Design the main shaft of a boat's waterjet: 400 Nm at 3,500 rpm, with 11 kN of thrust pushing the impeller forward. Positions are in mm aft of the transom's face. A drive flange with a 40 mm bore sits from -688 to -612 on a 12 x 8 x 63 key; two angular contact bearings, 45 mm bore, from -612 to -562; a size 55 face seal from -548 to -500; the impeller, 40 mm bore, from -6 to 108 on a 12 x 8 x 80 key. M30 x 2 nuts hold flange and impeller. A water-fed plastic bush of 25 mm bore, from 142 aft, steadies the tail. The aft part runs in seawater. Ten a year.

Thrust must reach the bearings without loading a nut. The impeller pushes forward on the step from 40 to 55 mm at -6, and the shaft passes it to the bearings through another step at -562. That one is 54 mm across and widens to 55 over 2 mm, so it also leads the seal on without cutting it.

Torque is hardest on the 40 mm seats: 16 × 400,000 / (π × 40³) = 32 MPa before the keyway's notch effect, which stainless 316 carries in seawater. On the shorter key, 20 kN over 51 x 3 mm of flange gives 131 MPa.

The shaft is 902 mm long, turned at both ends, milled for the keys and ground between centres, so that all seats share one axis. Reliefs of 26.8 mm let both nuts pull up fully. The tail journal is 24.76 mm, leaving 0.24 mm for water in the bush.

Plain steps at -562 and -6 would end in sharp inner corners, which no wheel can grind and where torque can start a crack. So each has a relief cut into seat and face, 0.3 mm deep, 2.5 mm along the seat and 1.4 mm up the face, with 0.8 mm radii; the 40 mm seat carries 33 MPa there. At -562 the relief stays within the bearing's own 1.5 mm corner up the face, so the step carries the thrust as before; along the seat it passes that corner, and takes 1 mm of the ring's 25 mm width. The corner at -610, which touches neither flange nor bearing, has a 1 mm radius for the same reason.

The part in CadQuery (millimetres):

```python
"""Shaft. It lies along z, which runs aft from the transom's face. AFT and UP are named for the boat's axes; here they point across the shaft and along it."""

import cadquery as cq

SHAFT_D = 55
BEARING_U = -612
BEARING_W = 25
COUPLING_U = -685
PILOT_L = 3
NOSE_U = -6
HUB_END_U = 108
TAIL_U = 182


def revolved(profile, rounded=()):
    """A round piece from its half section: radius, height, and perhaps the size of a chamfer at that corner. Rounded corners are listed apart: radius, height, size."""
    points = chamfered(profile)
    section = cq.Sketch().polygon(points + points[:1])
    for r, u, size in rounded:
        section = section.reset().vertices(cq.selectors.NearestToPointSelector((r, u, 0))).fillet(size)
    return cq.Workplane("XZ").placeSketch(section.reset()).revolve(360, (0, 0, 0), (0, 1, 0))


def chamfered(profile):
    points = []
    for before, p, after in zip(profile[-1:] + profile, profile, profile[1:] + profile[:1]):
        here = cq.Vector(*p[:2])
        points += [here + (cq.Vector(*q[:2]) - here).normalized() * p[2] for q in (before, after)] if len(p) > 2 else [here]
    return [(p.x, p.y) for p in points]


AFT = (1, 0, 0)
UP = (0, 0, 1)
KEYS = {"Impeller key": (12, 8, 80, 40, 50), "Coupling key": (12, 8, 63, 40, BEARING_U - 36)}  # DIN 6885: width, height, length, shaft, middle
THREAD_L = 32
RELIEF_R = 13.4
NUT_U = COUPLING_U - PILOT_L
SHOULDER_U = BEARING_U + 2 * BEARING_W


def relief(r, u, way):
    """Lets the grinding wheel run out where a seat meets its step at u; the seat lies towards way."""
    return [(r, u + 2.5 * way), (r - 0.3, u + 1.5 * way), (r - 0.3, u - 0.3 * way), (r + 0.8, u - 0.3 * way), (r + 1.4, u)]


BEARING_RELIEF, IMPELLER_RELIEF = relief(22.505, SHOULDER_U, -1), relief(19.99, NOSE_U, 1)
ROUNDED = [(19.99, BEARING_U + 2, 1), *((r, u, 0.8) for r, u in BEARING_RELIEF[1:4] + IMPELLER_RELIEF[1:4])]  # the inner corners that carry full torque
SHAFT = [(0, NUT_U - THREAD_L), (15, NUT_U - THREAD_L, 1.4), (15, NUT_U - 1), (RELIEF_R, NUT_U - 1), (RELIEF_R, NUT_U + 3), (19.99, NUT_U + 3, 1), (19.99, BEARING_U + 2),
         (22.505, BEARING_U + 2, 1), *BEARING_RELIEF, (SHAFT_D / 2 - 0.5, SHOULDER_U), (SHAFT_D / 2, SHOULDER_U + 2), (SHAFT_D / 2, NOSE_U, 0.5), *IMPELLER_RELIEF[::-1], (19.99, HUB_END_U - 3, 1),
         (RELIEF_R, HUB_END_U - 3), (RELIEF_R, HUB_END_U + 1), (15, HUB_END_U + 1), (15, HUB_END_U + THREAD_L, 1.4), (12.38, HUB_END_U + THREAD_L), (12.38, TAIL_U, 1), (0, TAIL_U)]


def key_shape(name):
    width, height, length, shaft, middle = KEYS[name]
    plane = cq.Plane(origin=(shaft / 2 - height / 2 - 1, 0, middle), xDir=UP, normal=AFT)
    return cq.Workplane(plane).slot2D(length, width).extrude(height)


shaft = revolved(SHAFT, ROUNDED)
for name in KEYS:
    shaft = shaft.cut(key_shape(name))

result = shaft
```
